- The last link of a robot arm. It houses two drive modules whose axes cross at right angles. Datum: the point where they cross, x toward the hand, z along the bend axis.
- Both modules: 50 mm h7 outside, 78 mm long, with a 52 mm cap that ends 12.9 mm behind the output face. M3 threads round the side, every 60°, lie 26.5 mm behind that face.
- Bend module: output face at z −39. The yoke it turns against ends at z −30.3. A plastic cap closes the other end at z 40.
- Roll module: output face at x 115, toward the hand.
- Leads run between the two modules inside.
- Load: 5.5 N m in use, 24 N m peak.
- Smooth outside, painted; 100 a year.

Two crossed barrels that flow into each other, with a cable way between them, would waste most of a solid block. At 100 a year a sand casting in A356 with one core fits, and the seats, faces and holes are machined.

Each module sits in a 50 mm H7 bore. A 52.4 mm counterbore stops its cap, which sets the output face. The outside is 56 mm, so 3 mm of wall stays round the bores and 1.8 mm round the counterbores. Even there, 24 N m gives only about 6 MPa.

Countersunk M3 screws go in radially: six for the roll module, and four for the bend module, which has no wall toward the neck. At the peak each of those four carries 24 / 0.025 / 4 = 240 N.

The bend barrel starts at z −29.5, 0.8 mm clear of the yoke. A recess 20 × 10 mm and 1 mm deep is milled in the back, at x 80 to 100. It ends 2.1 mm short of the roll module's counterbore, and 2 mm of wall stays under it. If it lay 4 mm nearer the hand, its last 2 mm would lie over the counterbore and leave only 0.8 mm of wall there, a weak spot.

The part in CadQuery (millimetres):

```python
"""Wrist link."""

import math
import cadquery as cq

CAP_T = 3.4  # the bearing cap clamps the split outer ring, and never lands on its housing
BRAKE_L = 9
STANDOFF_L = 3
BOARD_D = 46

# the wrist's drive module
D = 50  # seat in the link
CUP_L = 19
ROLLER_W = 8  # crossed roller bearing
STACK = 10  # of the motor
FLANGE_T = 6
RADIAL = range(30, 360, 60)  # angles of the screws that hold it in its link
FACE = 39  # from the arm's middle plane back to the output face

CAP_Z = FLANGE_T + 3.5
CAP_END = CAP_Z + CAP_T
ROLLER_END = CAP_Z + 2 + ROLLER_W
SPLINE_END = ROLLER_END + CUP_L
STACK_END = SPLINE_END + 8 + STACK
BRAKE_Z = STACK_END + 5 + 2
BOARD_Z = BRAKE_Z + BRAKE_L + STANDOFF_L
MOUNT_Z = ROLLER_END + 7
OUTER = D + 6
RIM = BOARD_Z + 3.5 - FACE

WRIST_L = 115
WRIST_MOUTH, SEAT_DEPTH, BOARD_ROOM = 1.5, 70, 12
WRIST_RECESS = ((80, 100), (-5, 5), (27, 28))  # a shallow oblong on the wrist's back, short of the roll module's counterbore: x, y and z
CAST_WALL, CAST_STOCK, BLEND = 4, 1.5, 5
WRIST = ((10, -23, 10, 36, -21, 21), (24, -26, 24, 36, -26, 26), (38, -28, 38, 32, -28, 28),
         (60, -28, 60, 28, -28, 28), (117, -28, 117, 28, -28, 28))
SCREW_D, SCREW_DEPTH, SINK = 3.2, 3.2, 7  # countersinks


def turned(profile):
    """Revolves a profile of (radius, z) corners about Z."""
    return cq.Workplane("XZ").polyline(profile).close().revolve(360, (0, 0, 0), (0, 1, 0))


def faired(rows, count, lead):
    """Rows at even steps on curves that pass through the given ones without overshoot; the first lead columns set the pace."""
    steps = [math.dist(a[:lead], b[:lead]) ** 0.7 for a, b in zip(rows, rows[1:])]
    rates = [[(v - u) / h for u, v in zip(a, b)] for a, b, h in zip(rows, rows[1:], steps)]
    inner = [[2 * p * q / (p + q) if p * q > 0 else 0 for p, q in zip(a, b)] for a, b in zip(rates, rates[1:])]
    slopes, marks, out = [rates[0], *inner, rates[-1]], [0], []
    for h in steps:
        marks.append(marks[-1] + h)
    for s in (i * marks[-1] / (count - 1) for i in range(count)):
        k = min(sum(mark <= s for mark in marks), len(steps)) - 1
        t, h = (s - marks[k]) / steps[k], steps[k]
        out.append([(1 - t) ** 2 * ((1 + 2 * t) * a + t * h * p) + t * t * ((3 - 2 * t) * b + (t - 1) * h * q)
                    for a, b, p, q in zip(rows[k], rows[k + 1], slopes[k], slopes[k + 1])])
    return out


def lofted(grid, wall):
    """The solid through sections of points, or the room that a wall of even thickness leaves inside it."""
    wires = []
    for i, row in enumerate(grid):
        n, middle, points = len(row), sum(row, cq.Vector()) / len(row), []
        for j, p in enumerate(row):
            across = row[(j + 1) % n] - row[j - 1]
            if 0 < i < len(grid) - 1:
                onward = grid[i + 1][j] - grid[i - 1][j]
            else:
                onward = (row[0] - middle).cross(row[n // 4] - middle)
            normal = across.cross(onward).normalized()
            points.append(p + normal * math.copysign(wall, normal.dot(middle - p)))
        edge = cq.Edge.makeSpline(points, periodic=True, parameters=list(range(n + 1)))
        wires.append(cq.Wire.assembleEdges([edge]))
    return cq.Solid.makeLoft(wires)


def limb(rows, wall=0.0):
    """A smooth body through rows (x and z of the line at low z, x and z of the line at high z, y from, y to)."""
    grid = []
    for x0, z0, x1, z1, y0, y1 in faired(rows, 36, 4):
        middle = cq.Vector(x0 + x1, y0 + y1, z0 + z1) / 2
        up, side = cq.Vector(x1 - x0, 0, z1 - z0) / 2, cq.Vector(0, (y1 - y0) / 2, 0)
        turns = [k * math.pi / 11 for k in range(22)]
        grid.append([middle - up * math.cos(a) + side * math.sin(a) for a in turns])
    return lofted(grid, wall)


def barrel():
    """The barrel round a cross joint as cast, with stock and draft on both ends."""
    z0, z1 = CAP_Z - FACE - CAST_STOCK - 3, RIM + CAST_STOCK + 2
    profile = [(0, z0 - 1.5), (OUTER / 2, z0), (OUTER / 2, z1), (0, z1 + 1.5)]
    return turned(profile).rotate((0, 0, 0), (0, 0, 1), 180)


def module_seat(mouth, depth, angles):
    """The bore for a module, with the counterbore that its bearing cap stops in."""
    r, stop, board = D / 2, D / 2 + 1.2, (BOARD_D + 1) / 2
    seat = turned([(0, -10), (OUTER / 2 + 6, -10), (OUTER / 2 + 6, mouth), (stop, mouth), (stop, CAP_END),
                   (r + 0.3, CAP_END), (r, CAP_END + 0.3), (r, depth), (board, depth),
                   (board, depth + BOARD_ROOM), (0, depth + BOARD_ROOM)])
    top, core = OUTER / 2, SCREW_D / 2
    screw = (
        cq.Workplane("XZ", origin=(0, 0, MOUNT_Z))
        .polyline([(top + 0.5, 0), (top + 0.5, SINK / 2 + 0.5), (top - SINK / 2 + core, core),
                   (top - SCREW_DEPTH, core), (top - SCREW_DEPTH, 0)])
        .close()
        .revolve(360, (0, 0, 0), (1, 0, 0))
    )
    for a in angles:
        seat = seat.union(screw.rotate((0, 0, 0), (0, 0, 1), a))
    return seat


casting = (
    barrel()
    .union(cq.Workplane(obj=limb(WRIST)))
    .edges(cq.selectors.BoxSelector((0, -32, -32), (45, 32, 42), boundingbox=True))
    .fillet(BLEND)
)
link = casting.cut(cq.Workplane(obj=limb(WRIST, CAST_WALL)))

# A module that lies across a link has no wall toward the link's neck.
cross_seat = module_seat(CAP_Z, BOARD_Z + 20, [a for a in RADIAL if 60 <= a <= 300])
link = link.cut(cross_seat.translate((0, 0, -FACE)))
link = link.cut(cq.Workplane(origin=(0, 0, RIM)).circle(OUTER / 2 + 6).extrude(10))

# The other lies along the link, with its output face toward the hand.
long_seat = module_seat(WRIST_MOUTH, SEAT_DEPTH, RADIAL)
link = link.cut(long_seat.rotate((0, 0, 0), (0, 1, 0), -90).translate((WRIST_L, 0, 0)))

(x0, x1), (y0, y1), (floor, _) = WRIST_RECESS
recess = (
    cq.Workplane(origin=((x0 + x1) / 2, (y0 + y1) / 2, floor))
    .rect(x1 - x0, y1 - y0)
    .extrude(OUTER - floor)
    .edges("|Z")
    .fillet(4)
)
link = link.cut(recess)

result = link
```
